Where the needle of a paint gun leaves the paint chamber it needs a seal. The needle is a ground 3 mm stainless rod that slides 3 mm at every shot.

The seal lives in a pocket in the head, 6.5 mm in diameter and 6.5 mm deep. At its floor a 3.4 mm hole lets in paint at up to 7 bar. The open end is covered, 0.05 mm away, by a flat face with a 5 mm hole round the needle. A 4 × 1.5 FEPM O-ring shares the pocket and closes the outer wall.

Paints are thinned with ketones and esters. They dry to a skin, so the needle must be wiped, and friction must stay low because a light spring closes it. The seal should keep working as it wears. We build 1,500 guns a year.

PTFE resists these thinners and slides easily, but it has no spring of its own. So only a thin lip touches the needle, and the O-ring round it supplies the spring.

The lip is 1.9 mm long, 4 mm outside and 2.98 mm in the bore, about 0.5 mm thick. In the 6.5 mm pocket it leaves 1.25 mm for the 1.5 mm cord, a 17% squeeze that presses the lip inward. Paint pressure on the ring adds to that, and both follow the lip as it wears.

Behind the lip the piece widens to 6.4 mm for 4.5 mm of length. This backs up the ring and fills the pocket to its rim. The bore there is 3.1 mm and doesn't rub. Paint pushes the piece against the cover with 26 mm² × 0.7 MPa = 18 N, spread over 12.5 mm², or 1.5 MPa, which limits creep. It is turned from rod.

The model, in OpenSCAD:

```openscad
// Packing.

$fn = 96;

SPIGOT_X = 54.5;
PACKING_X = 48;
PACKING_D = 6.5;
GROOVE = 2;
NEEDLE_D = 3;
LIP_T = 0.5;

LIP_X = PACKING_X + 0.1;
LIP_END_X = PACKING_X + GROOVE;
LIP_D = NEEDLE_D + 2 * LIP_T;
LIP_BORE = NEEDLE_D - 0.02;

// A profile given in stations, moved to the piece's own origin.
function local(origin, points) = [for (p = points) [p[0] - origin, p[1]]];

function reverse(points) = [for (i = [len(points) - 1 : -1 : 0]) points[i]];

PACKING_OUT = local(PACKING_X, [
    [LIP_X, LIP_D],
    [LIP_END_X, LIP_D],
    [LIP_END_X, PACKING_D - 0.1],
    [SPIGOT_X, PACKING_D - 0.1]
]);
PACKING_IN = local(PACKING_X, [
    [LIP_X, LIP_BORE],
    [LIP_END_X, LIP_BORE],
    [LIP_END_X + 0.02, NEEDLE_D + 0.1],
    [SPIGOT_X, NEEDLE_D + 0.1]
]);

// The half section between two profiles, radius along x and station along y.
module section(outside, inside) {
    points = concat(outside, reverse(inside));
    polygon([for (p = points) [p[1] / 2, p[0]]]);
}

rotate([0, 90, 0])
    rotate_extrude()
        section(PACKING_OUT, PACKING_IN);
```
